- Inner grip of a sliding glass door on a balance, and the fastener that clamps the outer handle to the glass.
- Three doors per balance, 9,000 a year.
- Datum: inner face of the glass, which is 3 mm thick with a 5.5 mm hole.
- Outer handle: a brass M3 thread, 5 mm long, which starts 5.5 mm from the datum on the far side of the glass.
- It is tightened by fingers, with no tool inside the chamber.
- It also stops the door: on the side doors it runs against a sheet-metal wall that stands 1.3 mm in from the glass and has an 8 mm corner radius. The door weighs about 0.35 kg.
- Wiped with water and ethanol, often with gloves on.

Fingers must turn an M3 thread tight, so the knob needs a grip and a steel screw that cannot slip in it. ABS is moulded over the hexagon head of a standard M3 x 12 screw. The flats key the screw, and no glue or press fit is involved.

The head sits 1.5 mm behind the clamping face, so 10.5 mm of thread stands out. That is 5.5 mm to reach the brass and 5 mm to fill it.

The knob is 11 mm across. It covers the 5.5 mm hole with over 2 mm to spare all round, and leaves about 1.8 mm of plastic between the head's corners and the grip's grooves. At 6 mm high it overlaps the wall by 4.7 mm, and meets the rounded corner where that slopes by only about 25 degrees.

Sixteen grooves, 0.4 mm deep, give wet gloves a hold. They run along the axis and taper with the knob, so the mould parts at the glass face and needs no slide.

The model, in OpenSCAD:

```openscad
// Knob.

$fn = 96;

KNOB_D = 11;
KNOB_H = 6;
KNOB_GRIP = 1.5;
KNURLS = 16;
DRAFT = 0.8;
CHAMFER = 0.3;
eps = 0.01;

// The drafted body hangs from z = 0, with its tip chamfered.
module body() {
    r = (KNOB_D - 0.2) / 2;
    rotate_extrude()
        polygon([
            [0, -KNOB_H],
            [r - CHAMFER, -KNOB_H],
            [r + CHAMFER * sin(DRAFT), -KNOB_H + CHAMFER * cos(DRAFT)],
            [r + KNOB_H * tan(DRAFT), 0],
            [0, 0]
        ]);
}

module knob_screw() {
    translate([0, 0, -KNOB_GRIP])
        rotate([0, 180, 0])
            hexagon(5.5, 2, 3, 12);
}

// A hexagonal head on z = 0, with its shank below.
module hexagon(flats, height, d, length) {
    cylinder(h = height, r = flats / 2 / cos(30), $fn = 6);
    translate([0, 0, -length])
        cylinder(h = length + eps, d = d);
}

difference() {
    body();
    for (i = [0 : KNURLS - 1])
        rotate([0, 0, (i + 0.5) * 360 / KNURLS])
            translate([KNOB_D / 2 + 0.15, 0, -KNOB_H - eps])
                cylinder(h = KNOB_H + 2 * eps, r1 = 0.65, r2 = 0.55);
    knob_screw();
}
```
